Your part is the foot of a pinion guard. The guard is a U-shaped steel band: a half circle of 88 mm outside radius round the pinion's axis, open at the top, with straight sides up to 55 mm above that axis. It must stand on a flat plate and come off by hand tools when the teeth are greased.

From the pinion's axis: the plate has a round hole of 180 mm. Above is the round shroud of the main gear. On two stations its outer radius is 310 mm, centred 345 mm up; on the third it is 448 mm, centred 483 mm up. One part must serve all three.

It carries only the guard and an occasional kick, among grease and spatter. Yearly need: 60.

The band needs a rim to stand on that reaches past the 180 mm hole. I cut a flat U from 3 mm S235 by laser and weld it round the band.

Its inner edge follows the band at 88 mm and its outer edge lies at 114 mm. Of that 26 mm, 24 mm rests on the plate. Three 6.6 mm holes take M6 screws at a radius of 103 mm: one at each side and one at the bottom. A 10 mm head there stays 10 mm off the band, which is room for the weld.

The sides of the U stop 30 mm above the axis, although the band goes on to 55. On the third station the shroud comes down to 483 − √(448² − 88²) = 44 mm beside the band. So 14 mm stays free there, and more on the other two.

CAD program (CadQuery, mm):

```python
"""Guard flange."""

import math
import cadquery as cq

CLEAR = {4: 4.5, 5: 5.5, 6: 6.6, 8: 9, 10: 11, 12: 13.5, 16: 17.5, 20: 22}  # ISO 273 medium


def polar(r, count, start=0, centre=(0, 0)):
    angles = [math.radians(start + 360 * k / count) for k in range(count)]
    return [(centre[0] + r * math.cos(a), centre[1] + r * math.sin(a)) for a in angles]


GUARD_T = 3
GUARD_R = 88
GUARD_LEG = 55
GUARD_FOOT = (114, 30)  # radius and leg of the pinion guard's flange
GUARD_HOLES = polar(103, 4, 180)[:3]


def u_shape(r, leg):
    """Half a circle toward -y, with straight sides up to leg."""
    return (
        cq.Workplane("XY")
        .moveTo(r, 0)
        .lineTo(r, leg)
        .lineTo(-r, leg)
        .lineTo(-r, 0)
        .threePointArc((0, -r), (r, 0))
        .close()
    )


flange = (
    u_shape(*GUARD_FOOT)
    .extrude(GUARD_T)
    .cut(u_shape(GUARD_R, GUARD_LEG).extrude(GUARD_T))
    .faces(">Z")
    .workplane(origin=(0, 0, 0))
    .pushPoints(GUARD_HOLES)
    .hole(CLEAR[6])
)

result = flange
```
